Under a small rubber-tracked carrier, three road wheel axles sit in one rigid member between the inner and outer wheels. Design that member. The datum is the front axle's centre.
- Axles at 0, 195 and 390 mm, crosswise, each in a steel sleeve 27.8 mm in diameter and 52 mm long, centred on the track.
- The frame tube above has its underside 40 mm over the axles. Blocks 20 mm high and 40 long fill part of that gap, one above each axle.
- The wheel hubs turn 24.8 mm to each side of the track's centre.
- The track's guide lugs pass 40 mm below the axles. Behind the rear axle the track climbs at 28° to its sprocket, and the lugs round that axle at the same 40 mm.
- Worst load: 3.6 kN upward at any one axle.
- Mud, stones and water.
- 200 a year.

A 40 mm square tube fits this space. Its top meets the blocks 20 mm above the axles, its underside clears the guide lugs by 20 mm, and each side stays 4.8 mm from the turning hubs. The lugs come closest at its lower rear edge, 30 mm behind the last axle, where they climb past: 40 − 30 sin 28° − 20 cos 28° = 8 mm.

I use S235 with a 2.5 mm wall, sawn to 450 mm, which leaves 30 mm beyond the end axles. Three 28 mm holes go through both side walls, drilled in a jig so that the axles come out parallel. The 0.2 mm of play lets the sleeves slip in before they are welded.

Each axle's load enters two walls: 3,600 / (2 × 2.5 × 28) = 26 MPa of bearing pressure. It then goes straight up into the block above, so the tube hardly bends, although the holes take most of its side walls. The sleeves, welded in, stiffen those places again.

CAD program (CadQuery, mm):

```python
"""Axle beam.

It lies along z with its front end on z = 0, so the front axle is at z = 30; x runs crosswise and y upright.
WHEEL_X and AXLE_BEAM_X are measured to the rear from a point on the carrier, 169 behind the front axle.
"""

import cadquery as cq

CORE, CORE_R, CORE_WALL = 40, 4, 2.5  # square tube: side, outer corner radius, wall
WHEEL_X = (-169, 26, 221)
AXLE_SLEEVE_HOLE = 28
AXLE_BEAM_X = (-199, 251)


def square_tube(size, radius, wall, length, holes, hole_d):
    """Along z from 0, drilled through along x."""
    inner = size - 2 * wall
    bore = cq.Workplane("XY").rect(inner, inner).extrude(length).edges("|Z").fillet(radius - wall)
    drill = cq.Workplane("YZ").pushPoints([(0, z) for z in holes]).circle(hole_d / 2).extrude(size, both=True)
    return (
        cq.Workplane("XY")
        .rect(size, size)
        .extrude(length)
        .edges("|Z")
        .fillet(radius)
        .cut(bore)
        .cut(drill)
    )


def make_axle_beam():
    return square_tube(CORE, CORE_R, CORE_WALL, AXLE_BEAM_X[1] - AXLE_BEAM_X[0], [x - AXLE_BEAM_X[0] for x in WHEEL_X], AXLE_SLEEVE_HOLE)


result = make_axle_beam()
```
